- Three in a row hold a robot arm's main tube to a flat root plate: 450 a year, all alike.
- Datum: tube axis. Tube 44.45 mm in diameter, drawn aluminium, whose sizes stray by up to 0.2 mm.
- The plate's face is 29 mm from the axis. Across the tube it has holes for M4 at ±12 and ±26 mm, and for 4 mm dowels at ±19 mm.
- At one of the three, a 5 mm pin comes through the plate on the centre line, to stop the tube's slotted end.
- Loads on one clamp: 620 N across the tube, parallel to the plate, and 13 N m of twist about the tube.
- A plastic cover fits round the row, inside faces 32.4 mm either side of the axis and 34.4 mm beyond it. It fastens with M3 screws 14 mm beyond the axis, away from the plate.
- The tube must come out for service.

The tube has to slide in, lock and come out again, so the clamp is a slit ring on a flat foot. The bore is 44.6 mm, and one M4 screw across a 2 mm slit closes it. A drawn tube at its largest, 44.65 mm, does not go in, so the tube's designer is asked for tubes picked by gauge at 44.4 to 44.5 mm. Held by friction alone, 13 N m needs about 13,000 / (2π x 0.15 x 22.2) = 620 N in the screw. But first the screw must bend the two jaws onto the tube, through up to 0.2 mm of play, or about 0.4 mm for each jaw at the screw. Taken as a beam of 16 x 11 mm, 40 mm long, a jaw needs 3 x 69,000 x 1,775 x 0.4 / 40³ = 2,300 N for that. Together that is 2.9 kN. An M4 of class 8.8 gives about 4 kN, so it holds, with a third in hand.

The 620 N across the tube goes into two 4 mm dowels at 25 MPa each. The four M4 screws then hold the foot against the plate. The load acts 29 mm from the plate, so with the twist it tilts the foot with 620 x 0.029 + 13 = 31 N m. That pulls the outermost screw with about 310 N, which is little for an M4.

The body is 64 mm wide and 16 mm thick, and leaves 6.7 mm of metal between bore and plate. The lugs narrow to 32 mm at the slit. The 3.5 mm fillet beside them reaches under the slit screw's 7 mm head and would lift its edge by 0.3 mm, so the lug has a spot face under that head, 8 mm across and 0.2 mm below its flat. Side threads take the cover's M3 screws. All three have the 5 mm pin hole, so there is only one part to make.

It is milled from aluminium, and slit last so that the bore stays round while it is cut.

CAD program (FreeCAD, mm):

```python
"""Tube clamp."""

import FreeCAD as App
import Part
from FreeCAD import Vector

X = Vector(1, 0, 0)
Y = Vector(0, 1, 0)
Z = Vector(0, 0, 1)
PITCH = {2.5: 0.45, 3: 0.5, 4: 0.7, 5: 0.8, 6: 1, 8: 1.25, 10: 1.5, 16: 1.5}  # M16 is the fine thread
TAP_DRILL = {2.5: 2.05, 3: 2.5, 4: 3.3, 5: 4.2, 6: 5, 8: 6.8, 10: 8.5, 16: 14.5}
CLEAR = {2.5: 2.9, 2.9: 3.4, 3: 3.4, 4: 4.5, 5: 5.5, 6: 6.6, 8: 9, 10: 11}
TIGHT = 0.02  # a dowel's hole is reamed so much under, and so much over in the piece that lifts off


def aim(point, way):
    """A place at point whose z axis runs along way: where a screw's head bears."""
    return App.Placement(Vector(*point), App.Rotation(Z, way))


ARM_X = 102  # the tube's axis in the arm's own measures; the clamp is drawn about x = 0
ROOT_IN = 65
ROOT_Y = 35
CHEEK_T = 8
CHEEK_X = ROOT_IN + CHEEK_T
UPPER_D = 44.45
CLAMP_T = 16
CLAMP_Y = 32
CLAMP_LUG = (19, 32, 16)
CLAMP_SLIT = 2
CLAMP_BORE = UPPER_D + 0.15
CLAMP_HOLES = (-26, -12, 12, 26)
CHEEK_SCREWS = [aim((ROOT_IN - ARM_X, y, 0), -X) for y in CLAMP_HOLES]
CLAMP_PINS = [aim((ROOT_IN - ARM_X, y, 0), -X) for y in (-19, 19)]  # they take the arm's moment in shear
TUBE_PIN, TUBE_PIN_D = aim((ROOT_IN - ARM_X, 0, 0), -X), 5  # in the lowest clamp: a slot in the tube's end stops and clocks on it
PINCH_SCREW = aim((27, CLAMP_LUG[2] - 0.2, 0), Y)  # its head bears on a spot face, just below the lug's flat
ROOT_SCREWS = [aim((14, s * ROOT_Y, 0), Y * s) for s in (-1, 1)]


def drill(shape, places, d, depth, start=0):
    """Holes from start below each screw place, depth deep."""
    hole = Part.makeCylinder(d / 2, depth, Vector(0, 0, -start - depth))
    return shape.cut([hole.transformed(place.toMatrix()) for place in places])


def tap(shape, places, d, depth, start=0):
    """Blind threads, drilled three pitches deeper."""
    shape = drill(shape, places, d, depth, start)
    return drill(shape, places, TAP_DRILL[d], depth + 3 * PITCH[d], start)


back, (shoulder, tip, lug) = CHEEK_X - ARM_X, CLAMP_LUG
corners = [(back, -CLAMP_Y), (shoulder, -CLAMP_Y), (shoulder + 3, -lug), (tip, -lug), (tip, lug), (shoulder + 3, lug), (shoulder, CLAMP_Y), (back, CLAMP_Y)]
points = [Vector(x, y, -CLAMP_T / 2) for x, y in corners]
clamp = Part.Face(Part.makePolygon(points + points[:1])).extrude(Z * CLAMP_T)
clamp = clamp.makeFillet(3.5, [e for e in clamp.Edges if abs(e.CenterOfMass.x - shoulder - 3) < 0.1])
clamp = clamp.cut(Part.makeCylinder(CLAMP_BORE / 2, 2 * CLAMP_T, Vector(0, 0, -CLAMP_T)))
rim = [e for e in clamp.Edges if isinstance(e.Curve, Part.Circle) and e.Curve.Radius > 20 and e.CenterOfMass.z > 0]
clamp = clamp.makeChamfer(0.5, rim)
clamp = clamp.cut(Part.makeBox(tip, CLAMP_SLIT, 2 * CLAMP_T, Vector(0, -CLAMP_SLIT / 2, -CLAMP_T)))
clamp = drill(clamp, [PINCH_SCREW], CLEAR[4], lug)
clamp = drill(clamp, [PINCH_SCREW], 4, 2 * lug)
clamp = drill(clamp, [PINCH_SCREW], 8, 3, -3)  # the spot face clears the fillet from under the head
clamp = drill(clamp, CHEEK_SCREWS[1:3], 4, 12, CHEEK_T)
clamp = tap(clamp, CHEEK_SCREWS[::3], 4, 9.5, CHEEK_T)
clamp = drill(clamp, CLAMP_PINS, 4 + TIGHT, 10, CHEEK_T)
clamp = drill(clamp, [TUBE_PIN], TUBE_PIN_D + TIGHT, 10, CHEEK_T)
clamp = tap(clamp, ROOT_SCREWS, 3, 8.5, ROOT_Y - CLAMP_Y)

result = clamp
Part.show(result)
```
